Water reaches our spray lance through a soft hose, and this fitting joins the two at the arm's last disc. Take the disc's lower face as zero.

- The disc is 5 mm thick with a 10.3 mm bore. The fitting is bonded in it and must stop against the lower face.
- Below, it takes a stainless lance tube of 8 mm outside and 6 mm bore, joined for good and watertight.
- Above, it takes a hose of 8 mm bore and 12 mm outside, with a clamp 8 mm wide. The hose must come off for replacement.
- A spring of 31 mm inside diameter surrounds everything above the disc. Stay within 40 mm above it.

Water is at 6 bar, 1 litre a minute. Held level, the lance bends the joint with 0.11 N m. Five a year.

I turn it from 304 stainless bar: it doesn't rust, and it solders to the stainless lance. Stem and bore come first, and then the other end's socket.

A 13 mm collar, 3 mm thick, stops against the disc, and a 10 mm hub passes through it. The lance goes 6 mm deep into an 8.1 mm socket, which leaves 0.05 mm all round for solder. Pressure pulls there with 0.6 MPa × 50 mm², or 30 N, on 150 mm² of joint: 0.2 MPa. The thinnest wall, 0.95 mm round the socket, sees about 2 MPa from the lance's bending.

The hose slides over an 8 mm stem, 20 mm long. One ridge of 9 mm near the tip resists the same 30 N, with 13.5 mm of plain stem behind it for the clamp. A single ridge also lets the hose come off again. The 5 mm bore keeps the water below 1 m/s.

The model, in CadQuery:

```python
"""Barb. z = 0 is the disc's lower face, and z points down, toward the lance: the hose stem lies at negative z."""

import cadquery as cq

SOCKET_D = 8.1
SOCKET_L = 6
BARB_COLLAR_D, BARB_COLLAR_L, BARB_HUB_D, BARB_HUB_L, BARB_STEM_D, BARB_STEM_L = 13, 3, 10, 11, 8, 20  # for 12 x 8 hose
BARB_RIDGE_D, BARB_TIP_D, BARB_RIDGE_L, BARB_BORE = 9, 7.4, 5, 5
LANCE_Z = BARB_COLLAR_L - SOCKET_L


def turned(outline):
    """A half section (radius, z), revolved about Z."""
    return cq.Workplane("XZ").polyline(outline).close().revolve(360, (0, 0), (0, 1))


BARB_TIP = -BARB_HUB_L - BARB_STEM_L
BARB_OUTLINE = [(BARB_TIP_D / 2, BARB_TIP), (BARB_RIDGE_D / 2, BARB_TIP + BARB_RIDGE_L - 0.5), (BARB_RIDGE_D / 2, BARB_TIP + BARB_RIDGE_L),
                (BARB_STEM_D / 2, BARB_TIP + BARB_RIDGE_L + 1.5), (BARB_STEM_D / 2, -BARB_HUB_L), (BARB_HUB_D / 2 - 0.5, -BARB_HUB_L),
                (BARB_HUB_D / 2, 0.5 - BARB_HUB_L), (BARB_HUB_D / 2, 0), (BARB_COLLAR_D / 2, 0), (BARB_COLLAR_D / 2, BARB_COLLAR_L)]

result = turned([*BARB_OUTLINE, (SOCKET_D / 2 + 0.3, BARB_COLLAR_L), (SOCKET_D / 2, BARB_COLLAR_L - 0.3), (SOCKET_D / 2, LANCE_Z),
                 (BARB_BORE / 2, LANCE_Z), (BARB_BORE / 2, BARB_TIP)])
```
